- Needed: 600 a year.
- It clamps the fixed axle of a robot's hub motor up into its carriage, and keeps the axle from turning.
- Datum: the axle's axis, midway along the clamped length.
- Axle: 15 mm, with a flat 7.4 mm wide facing down, 6.5 mm below the axis.
- Carriage: aluminium, with a pocket open downward, 38 mm wide across the axle and 34 mm long. Its ceiling is 0.5 mm above the level of the flat. Four M5 threads point down from it, 26 mm apart across the axle and 18 along it.
- Below: at full droop a fixed floor is 13.5 mm under the flat. Screw heads must clear it too.
- Torque: 12 N m peak, in both directions, with a margin of three.

The torque tries to roll the axle over the edge of its flat, 3.7 mm from the middle. Holding three times 12 N m takes about 36 / 0.0037 = 9,700 N of clamping, which four M5 screws give at 2.5 N m each.

That force bends the cap between screws 26 mm apart. From the flat's edge to the screws is 9.3 mm, and to the middle of each half of the flat 11.15 mm. At 8 mm thick and 32 mm long, S235 sees 9,700 / 2 x 11.15 / (32 x 8² / 6) = 158 MPa. At 6 mm it would see 282 MPa and yield. With low screw heads, 8 mm still clears the floor.

The cap is a flat plate, 37 x 32 mm with 3 mm corners, laser cut; its four 5.5 mm holes are drilled. It has 1 mm of play across the pocket, since the flat and not the pocket's walls takes the torque. The pocket's ceiling lies above the flat, so the cap always bears on the axle first. Zinc plating protects it.

The part in FreeCAD (millimetres):

```python
"""Axle cap. The origin is the middle of its lower face, 14.5 mm below the axle's axis. x runs across the axle, y along it and z up; the upper face bears on the flat."""

import FreeCAD as App
import Part
from FreeCAD import Vector

SIDES = (-1, 1)
CLEAR = {3: 3.4, 4: 4.5, 5: 5.5}  # clearance holes
CAP_L = 37
CAP_W = 32
CAP_T = 8
CAP_SCREWS = (26, 18)


def grid(size, about=(0, 0)):
    return [(about[0] + i * size[0] / 2, about[1] + k * size[1] / 2) for i in SIDES for k in SIDES]


cap = Part.makeBox(CAP_L, CAP_W, CAP_T, Vector(-CAP_L / 2, -CAP_W / 2, 0))
corners = [e for e in cap.Edges if abs(e.CenterOfMass.z - CAP_T / 2) < 0.01]
cap = cap.makeFillet(3, corners)
holes = [Part.makeCylinder(CLEAR[5] / 2, CAP_T + 2, Vector(x, y, -1)) for x, y in grid(CAP_SCREWS)]
cap = cap.cut(holes)

result = cap
Part.show(result)
```
